The power connector of a servo motor stands on a box that leads its wires into the frame. Origin: the connector's axis at the box's underside; x toward the shaft end, z up.

Interfaces:
- Frame: flat pad, 41 wide, ending at x -31; 0.8 mm of gasket between. Lead window 16 x 16, centred at x -19.5.
- An M4 earthing screw stands on the frame at (0, -10), up to z 5.
- Connector: flange 38 square, four M3 screws 29.4 apart, body 28.6 across. It reaches 7 mm below its flange, and its solder cups 11 mm.

Further needs:
- Six leads, four of them 1.9 mm thick, lie folded inside, so the connector can be lifted 40 mm for soldering.
- Top no higher than z 35.
- IP67, and an earthed metal shell.
- 12,000 a year.

The window lies 19.5 mm behind the connector, so the box is a tower with a duct at its back. Die-cast A380 gives both in one shell, conducts to earth, and needs facing only at the two sealing ends.

The tower is 38 mm square, like the flange, and 24.5 mm high. The duct is 19 mm wide and reaches 29.5 mm back over the window. Walls are about 2.3 mm, with draft inside and outside. The connector's hole is about 29.6 mm, 0.5 mm a side round its body. Most of the leads' slack lies in the duct.

The tower's corners are left solid for screws. The two front connector screws run right through into the frame and clamp connector, box and gaskets together. The two rear ones end in M3 threads 7 mm deep in the tower. A foot 3 mm thick reaches to x -30.5, with two more screws at (-23.5, ±14) to press the gasket round the window.

The model, in CadQuery:

```python
"""Connector box."""

import math
import cadquery as cq

FACE_STOCK, BORE_STOCK = 0.8, 0.4
DRAFT = 1.5
PITCH = {3: 0.5, 4: 0.7, 5: 0.8, 8: 1.25}
CLEAR = {3: 3.4, 4: 4.5, 5: 5.5}
DRILL_POINT = 140
TOWER = 38
TOWER_H = 24.5
TOWER_WALL = 2.3
TOWER_HOLE = 29.6
DUCT_REACH, DUCT_W, DUCT_H, FOOT_REACH, FOOT_T, FOOT_SCREWS = 29.5, 19, 24.3, 30.5, 3, (-23.5, 14)
POWER_SCREWS = 29.4


def corners(length, width):
    return [(sx * length / 2, sy * width / 2) for sx, sy in ((1, 1), (-1, 1), (-1, -1), (1, -1))]


def lean(height, angle):
    return height * math.tan(math.radians(angle))


def drilled_depth(size, thread):
    """The tap drill goes three pitches past the thread."""
    return thread + 3 * PITCH[size]


def tapped_hole(size, thread):
    """A blind tapped hole that runs from the origin toward -Z."""
    core, deep = (size - PITCH[size]) / 2, drilled_depth(size, thread)
    return (
        cq.Workplane("XZ")
        .polyline([(0, 0), (size / 2, 0), (size / 2, -thread), (core, -thread), (core, -deep),
                   (0, -deep - lean(core, 90 - DRILL_POINT / 2))])
        .close()
        .revolve(360, (0, 0, 0), (0, 1, 0))
    )


POWER_HOLES = corners(POWER_SCREWS, POWER_SCREWS)
TOWER_THROUGH = [p for p in POWER_HOLES if p[0] > 0]  # the front screws run on into the frame
TOWER_TAPPED, TOWER_TAP = [p for p in POWER_HOLES if p[0] < 0], 7
FOOT_HOLES = [(FOOT_SCREWS[0], s * FOOT_SCREWS[1]) for s in (1, -1)]


def rounded_block(x, length, width, radius, height):
    """A drafted block with round corners, centred on x, that stands on the face stock."""
    outline = cq.Sketch().rect(length, width).vertices().fillet(radius)
    return (
        cq.Workplane("XY", origin=(x, 0, -FACE_STOCK))
        .placeSketch(outline)
        .extrude(height + FACE_STOCK, taper=1)
    )


def box_room():
    """The inside of tower and duct."""
    inside = TOWER - 2 * TOWER_WALL
    mouth = (
        cq.Sketch()
        .rect(inside, inside - 11)
        .rect(inside - 11, inside)
        .push([(-DUCT_REACH / 2 + TOWER_WALL, 0)])
        .rect(DUCT_REACH, DUCT_W - 2 * TOWER_WALL)
        .reset()
        .clean()
        .vertices()
        .fillet(1.5)
    )
    return (
        cq.Workplane("XY", origin=(0, 0, -FACE_STOCK))
        .placeSketch(mouth)
        .extrude(DUCT_H - TOWER_WALL + FACE_STOCK, taper=DRAFT)
        .faces(">Z")
        .edges()
        .fillet(0.8)
    )


def box_casting():
    duct = rounded_block(-DUCT_REACH / 2, DUCT_REACH, DUCT_W, 2.6, DUCT_H).faces(">Z").edges().fillet(1.5)
    tower = rounded_block(0, TOWER, TOWER, 1.2, TOWER_H + BORE_STOCK)
    foot = rounded_block((TOWER / 2 - FOOT_REACH) / 2, TOWER / 2 + FOOT_REACH, TOWER, 1.2, FOOT_T)
    bore = cq.Solid.makeCone(TOWER_HOLE / 2 - 0.15, TOWER_HOLE / 2 + 0.15, 5, cq.Vector(0, 0, TOWER_H - 4))
    return duct.union(tower).union(foot).cut(box_room()).cut(cq.Workplane(obj=bore))


box = (
    box_casting()
    .intersect(cq.Workplane("XY").box(4 * TOWER, 4 * TOWER, TOWER_H, centered=(True, True, False)))
    .cut(
        cq.Workplane("XY")
        .pushPoints(TOWER_THROUGH + FOOT_HOLES)
        .circle(CLEAR[3] / 2)
        .extrude(1.5 * TOWER_H, both=True)
    )
)
for x, y in TOWER_TAPPED:
    box = box.cut(tapped_hole(3, TOWER_TAP).translate((x, y, TOWER_H)))

result = box
```
